The tool drive of a robot crosses the wrist head through a row of three spur gears, and this is the one used at both ends of the row. It sits on a 12.01 mm shaft with a 4 x 4 x 10 key.

Take the outer face of the shaft's 6001 bearing as zero. The key's centre is at 5.5 mm and the shaft ends at 11.5. An M4 x 10 screw with a washer, 16 mm across and 1.5 mm thick, pulls the gear against the bearing's inner ring, which is about 17 mm across; the outer ring stands still and begins at about 23 mm. The middle gear has 32 teeth of module 1.5, with its axis 48 mm away and its face from 1.5 to 15 mm. The row must not change the speed.

Torque reaches 7 N m in both directions, at up to about 2,600 rpm, in grease. Keep backlash near 0.04 mm. 1,600 a year.

Equal speed and a 48 mm centre distance make this a 32-tooth gear like its mate. The tooth force is 7 / 0.024 = 292 N. On a 10 mm face that bends a tooth with about 53 MPa, which case-hardened 16MnCr5 bears easily, even reversing.

The teeth stand 2 mm clear of the bearing, on a 20 mm hub. That hub rests on the inner ring and stays inside the outer one. The gear is 12 mm long, half a millimetre more than the shaft, so the washer bears on the gear and clamps it. A 12 mm bore gives a press of only 0.01 mm, which takes about 3.7 kN at a friction of 0.12. The end screw can't begin it, since its tip is still 2.5 mm short of the shaft where the press starts. A long M4 stud of class 10.9 in the shaft's thread, with a nut and a thick washer, draws the gear home; then the end screw takes its place.

It is turned, broached for the key, hobbed and hardened. We grind the seats, then a gear maker grinds the flanks. Each tooth is 0.02 mm thin, half of the backlash.

The model, in build123d:

```python
"""Head gear. z runs outward along the shaft; the brief's zero, the bearing's outer face, lies at z = 68."""

import math
from typing import NamedTuple
from build123d import *

ALONG_Z = Plane.XY
EDGE = 0.5  # lead-in on turned ends, and the break on cut edges that a hand meets
BACKLASH = 0.02


def polar(radius, angle):
    return (radius * math.cos(math.radians(angle)), radius * math.sin(math.radians(angle)))


class Turning(NamedTuple):
    """A turned blank: steps (diameter, from, to) along z, outside and inside, and grooves in the bore. leads: {(side, level): (across, along)} for longer chamfers."""
    outside: list
    inside: list = []
    grooves: list = []
    leads: dict = {}


class Teeth(NamedTuple):
    module: float
    count: int
    start: float = 0
    end: float = 0
    thin: float = BACKLASH  # off each tooth

    @property
    def pitch_radius(self):
        return self.module * self.count / 2

    @property
    def tip(self):
        return self.module * (self.count + 2)

    @property
    def step(self):
        return (self.tip, self.start, self.end)

    @property
    def neck(self):
        return self.module * (self.count - 2.5) - 0.3


class Key(NamedTuple):
    """DIN 6885 A; seat and way: its depths in shaft and hub."""
    width: float
    height: float
    length: float
    seat: float
    way: float


SHORT_KEY = Key(4, 4, 10, 2.5, 1.8)
GEAR_FLOOR = 68
HEAD_TEETH = Teeth(1.5, 32, 70, 80)
HEAD_GEAR = Turning([(20, GEAR_FLOOR, HEAD_TEETH.start), HEAD_TEETH.step], [(12, GEAR_FLOOR, HEAD_TEETH.end)])  # a stud in the shaft's end draws it on, so no force passes the bearings


def corners(points):
    """Each corner of a closed outline as (in, middle, out); a third number rounds it."""
    out = []
    for k, (u, v, *radius) in enumerate(points):
        here = Vector(u, v)
        if not radius:
            out.append((here, None, here))
            continue
        back, on = ((Vector(*points[i % len(points)][:2]) - here).normalized() for i in (k - 1, k + 1))
        half = math.radians(back.get_angle(on)) / 2
        leg, rise = radius[0] / math.tan(half), radius[0] / math.sin(half) - radius[0]
        out.append((here + back * leg, here + (back + on).normalized() * rise, here + on * leg))
    return out


def outline(points, plane=Plane.XY, z=0.0):
    bends, edges = corners(points), []
    for (start, middle, end), following in zip(bends, [*bends[1:], bends[0]]):
        if middle is not None:
            edges.append(Edge.make_three_point_arc(start, middle, end))
        if (following[0] - end).length > 1e-6:
            edges.append(Edge.make_line(end, following[0]))
    return Face(Wire(edges)).moved(plane.offset(z).location)


def rectangle(u0, v0, u1, v1, radius=0):
    return [(u, v, *[radius] * bool(radius)) for u, v in ((u0, v0), (u1, v0), (u1, v1), (u0, v1))]


def prism(points, frame, start, end, mode=Mode.ADD, draft=0):
    """Extrudes an outline between two levels of a frame. With draft it narrows on the way, and its corners run anticlockwise."""
    return extrude(outline(points, frame, start), end - start, dir=frame.z_dir, taper=draft, mode=mode)


def spun(points, frame=ALONG_Z, at=(0, 0), mode=Mode.ADD):
    """Revolves a half section (radius, level) about a frame's axis."""
    origin = frame.from_local_coords(at)
    section = outline(points, Plane(origin=origin, x_dir=frame.x_dir, z_dir=-frame.y_dir))
    return revolve(section, Axis(origin, frame.z_dir), mode=mode)


def disc(d, start, end, frame=ALONG_Z, at=(0, 0), mode=Mode.ADD):
    return spun([(0, start), (d / 2, start), (d / 2, end), (0, end)], frame, at, mode)


def stepped(steps, side, leads={}):
    """The profile (radius, level) of turned steps, outside (1) or inside (-1), with every free edge chamfered."""
    points = []
    for k, (d, start, end) in enumerate(steps):
        for level, inward, other in ((start, 1, k - 1), (end, -1, k + 1)):
            drop = (d - steps[other][0]) * side / 2 if 0 <= other < len(steps) else EDGE
            c = EDGE if drop > EDGE + 0.05 else max(drop, 0)
            across, along = leads.get((side, level), (c, c))
            points += [(d / 2 - side * across, level), (d / 2, level + inward * along)][::inward] if c else [(d / 2, level)]
    return [p for k, p in enumerate(points) if not k or math.dist(p, points[k - 1]) > 1e-6]


def turn_blank(blank):
    start, end = blank.outside[0][1], blank.outside[-1][2]
    inside = stepped(blank.inside, -1, blank.leads) if blank.inside else [(0, start), (0, end)]
    if inside[-1][1] < end:
        inside = [*inside[:-2], (inside[-2][0], inside[-1][1]), (0, inside[-1][1]), (0, end)]
    if inside[0][1] > start:
        inside = [(0, start), (0, inside[0][1]), (inside[1][0], inside[0][1]), *inside[2:]]
    spun([*stepped(blank.outside, 1, blank.leads), *reversed(inside)])
    for groove in blank.grooves:
        disc(*groove, mode=Mode.SUBTRACT)


def half_tooth(module, pitch_radius, radius, thin):
    """Half the angle that a 20 degree involute tooth takes at a radius."""
    pressure = math.radians(20)
    there = math.acos(min(1, pitch_radius * math.cos(pressure) / radius))
    return (math.pi * module / 2 - thin) / 2 / pitch_radius + math.tan(pressure) - pressure - math.tan(there) + there


def flank(teeth, thin, tip, pitch_radius=None):
    """Points (radius, half angle) from root to tip."""
    r = pitch_radius or teeth.pitch_radius
    root, top = r - 1.25 * teeth.module, r + tip * teeth.module
    radii = [root + (top - root) * k / 5 for k in range(6)]
    return [(q, math.degrees(half_tooth(teeth.module, r, q, thin))) for q in radii]


def toothed(count, points, z):
    """A wheel's section, with a tooth on +x."""
    edges, step = [], 360 / count
    for k in range(count):
        rising = [Vector(*polar(q, k * step - half), z) for q, half in points]
        falling = [Vector(*polar(q, k * step + half), z) for q, half in reversed(points)]
        following = Vector(*polar(points[0][0], (k + 1) * step - points[0][1]), z)
        edges += [Edge.make_spline(rising), Edge.make_line(rising[-1], falling[0]), Edge.make_spline(falling), Edge.make_line(falling[-1], following)]
    return Face(Wire(edges))


def cut_teeth(teeth):
    rim = Face(Wire.make_circle(teeth.tip / 2 + 1, Plane.XY.offset(teeth.start)))
    gaps = rim - toothed(teeth.count, flank(teeth, teeth.thin, 1.05), teeth.start)
    extrude(gaps, teeth.end - teeth.start, dir=(0, 0, 1), mode=Mode.SUBTRACT)


def keyway(key, bore, start, end):
    prism(rectangle(0, -key.width / 2, bore / 2 + key.way, key.width / 2), ALONG_Z, start, end, Mode.SUBTRACT)


def wheel(blank, teeth, key=None, bore=None):
    turn_blank(blank)
    cut_teeth(teeth)
    if key:
        keyway(key, bore, blank.outside[0][1], blank.outside[-1][2])


with BuildPart() as gear:
    wheel(HEAD_GEAR, HEAD_TEETH, SHORT_KEY, HEAD_GEAR.inside[0][0])

result = gear.part
```
